- The pilot reads a drone's state from a green light in its tail. This part lets the light out and keeps water jets out (IP65).
- Datum: centre of the opening, on the wall's outer face.
- The wall is 3 mm thick and flat from 13.5 mm below the datum to 11.5 mm above it, 60 mm wide.
- The opening is 18 mm high, 24 mm wide at its top and 16 mm at its foot.
- A lamp board, 30 × 20 × 1.6 mm, lies against the wall's inner face. It has two 2.5 mm holes, 6.5 mm either side of the centre and 3.5 mm up.
- Board and window hold each other, with two 2.2 mm tapping screws from inside.
- Outdoor use, sunlight, knocks in transport. Number a year: 2,000.

The window has to pass light, seal a hole and carry a small board. Green polycarbonate does the first and stands knocks; it must be a UV-stabilised grade, as plain polycarbonate yellows and turns brittle in sunlight. Injection moulding forms lens and posts together.

The lens lies on the outside of the wall and laps the opening by 2 mm all round, which gives the sealant a seat. At 22 mm high it stays on the flat part of the wall. It stands 4 mm proud with bevelled sides, so it can also be seen at an angle. Behind its 1.6 mm front it is hollow, which keeps the wall even and leaves room for the lamps.

Two posts, 4.6 mm across at the tip, reach into the opening and end 0.3 mm short of the wall's inner face. The screws pull board and lens together with the wall between them. Flush posts would meet the board just as the wall does, which leaves no grip on the wall; the 0.3 mm keeps the board off their tips. Their 1.7 mm holes stop short of the front, so no screw opens a leak.

CAD program (build123d, mm):

```python
"""Status window. A hollow lens on the tail's skin (z = 0), with two posts through the wall for the lamp board."""

from math import radians, tan
from build123d import *

DRAFT = 1
WALL = 3
WINDOW_H = 22
WINDOW_TOP = 29
WINDOW_FOOT = 19
WINDOW_PROUD = 4
WINDOW_LAP = 2
WINDOW_POST_X, WINDOW_POST_Z, WINDOW_POST_D = 6.5, 3.5, 4.6
WINDOW_POST_GAP = 0.3  # from the posts' tips to the board, so that the screws clamp the wall
ALIGN_UP = (Align.CENTER, Align.CENTER, Align.MIN)


def slope(degrees):
    return tan(radians(degrees))


def polygon(points, plane=Plane.XY, inset=0):
    with BuildSketch(plane) as sketch:
        Polygon(*points, align=None)
        if inset:
            offset(amount=-inset, kind=Kind.INTERSECTION)
    return sketch.sketch


def both_sides(half):
    """A closed outline from its half at +X."""
    return [*half, *[(-x, y) for x, y in reversed(half)]]


def peg(d, height, draft=DRAFT, mode=Mode.ADD):
    """A drafted boss or core pin of diameter d at its foot, standing at the current locations."""
    Cone(d / 2, d / 2 - height * slope(draft), height, align=ALIGN_UP, mode=mode)


def bore(d, depth):
    """A straight hole from the current locations along their +Z."""
    Cylinder(d / 2, depth, align=ALIGN_UP, mode=Mode.SUBTRACT)


def window_outline(plane, inset=0):
    with BuildSketch(plane) as sketch:
        add(polygon(both_sides([(WINDOW_FOOT / 2, -WINDOW_H / 2), (WINDOW_TOP / 2, WINDOW_H / 2)]), inset=inset))
        fillet(sketch.vertices(), max(3 - inset, 0.6))
    return sketch.sketch


WINDOW_POSTS = [(side * WINDOW_POST_X, WINDOW_POST_Z) for side in (1, -1)]

with BuildPart() as part:
    loft([window_outline(Plane.XY), window_outline(Plane.XY.offset(WINDOW_PROUD), 1)], ruled=True)
    loft([window_outline(Plane.XY, WINDOW_LAP), window_outline(Plane.XY.offset(WINDOW_PROUD - 1.6), WINDOW_LAP + 0.5)], ruled=True, mode=Mode.SUBTRACT)
    with Locations(*[(x, y, WINDOW_POST_GAP - WALL) for x, y in WINDOW_POSTS]):
        peg(WINDOW_POST_D, WALL - WINDOW_POST_GAP + WINDOW_PROUD - 1, -DRAFT)
        bore(1.7, WALL - WINDOW_POST_GAP + WINDOW_PROUD - 1.3)

result = part.part
```
